Axle of a solar wing's hinge, which opens once in orbit after months folded. Datum: the hinge's outer face where the pin goes in.
- The hinge is 44 mm wide, with 5 mm bores.
- The pin turns with the moving half: an M3 set screw presses on it 35.6 mm from the datum. It must turn freely in the fixed half.
- Beyond the hinge it drives a damper, whose D-shaped socket starts 0.6 mm off the hinge's far face and ends 8.5 mm off it, with its flat 2 mm from the axis.
- A lock's round body stands on the datum face, 5 mm from the pin's axis at its nearest.
- Up to 1 kN across the pin when the hinge is locked.
- −40 to 65 °C in vacuum, where oil won't last.
- 200 a year.

The pin must not seize after a long wait, so it is stainless steel with 15 µm of bonded PTFE in place of oil. The shank is turned to 4.93 mm, and the film brings it to 4.96 mm, still free in a 5 mm bore.

Type 303 cuts cleanly on the lathe. If the whole 1 kN fell on one shear plane, it would give 1,000 / 19.1 = 52 MPa. Bending asks more. Each side of the hinge takes half the load, on a lever of up to 5.7 mm between the middles of the fixed and the moving knuckle: 500 × 5.7 / 10.4 = 274 MPa at the short flat. Annealed 303 may yield at 190 MPa, so the bar must be cold-drawn, with a yield strength of at least 350 MPa.

The head is 7 mm across, which keeps it 1.5 mm from the lock. The shank is 52 mm long and so ends 8 mm beyond the hinge. Two flats are milled on one side, both 2 mm from the axis: a short one under the set screw, which stops the pin turning or creeping out, and one at the end for the damper.

CAD program (build123d, mm):

```python
"""Hinge pin."""

from build123d import *

LEAD_IN = 0.4
DRY_FILM = 0.015  # thickness of the bonded PTFE on the pin, which is drawn without it
LEAF_W = 44
CHEEK = 5.5
LUG = 5.5
LEAF_PLAY = 0.2
PIVOT_D = 5
PIVOT_FLAT = 2
PIVOT_END = 8


def turned(*points):
    """Revolves an outline of (radius, z) about Z."""
    with BuildSketch(Plane.XZ) as outline:
        Polygon(*points, align=None)
    revolve(outline.sketch, axis=Axis.Z)


LUG_Y = LEAF_W / 2 - CHEEK - LEAF_PLAY - LUG / 2
PIVOT_FLATS = (LEAF_W / 2 + LUG_Y - 2.2, 4.4), (LEAF_W + 0.5, PIVOT_END)  # start and length: for the moving leaf's set screw, and for the damper

r, end = PIVOT_D / 2 - 0.02 - DRY_FILM, LEAF_W + PIVOT_END
with BuildPart() as part:
    turned((0, -2.1), (3.1, -2.1), (3.5, -1.7), (3.5, -0.1), (r, -0.1), (r, end - LEAD_IN), (r - LEAD_IN, end), (0, end))
    for start, length in PIVOT_FLATS:
        with Locations((0, PIVOT_FLAT, start)):
            Box(PIVOT_D, PIVOT_D, length, align=(Align.CENTER, Align.MIN, Align.MIN), mode=Mode.SUBTRACT)

result = part.part
```
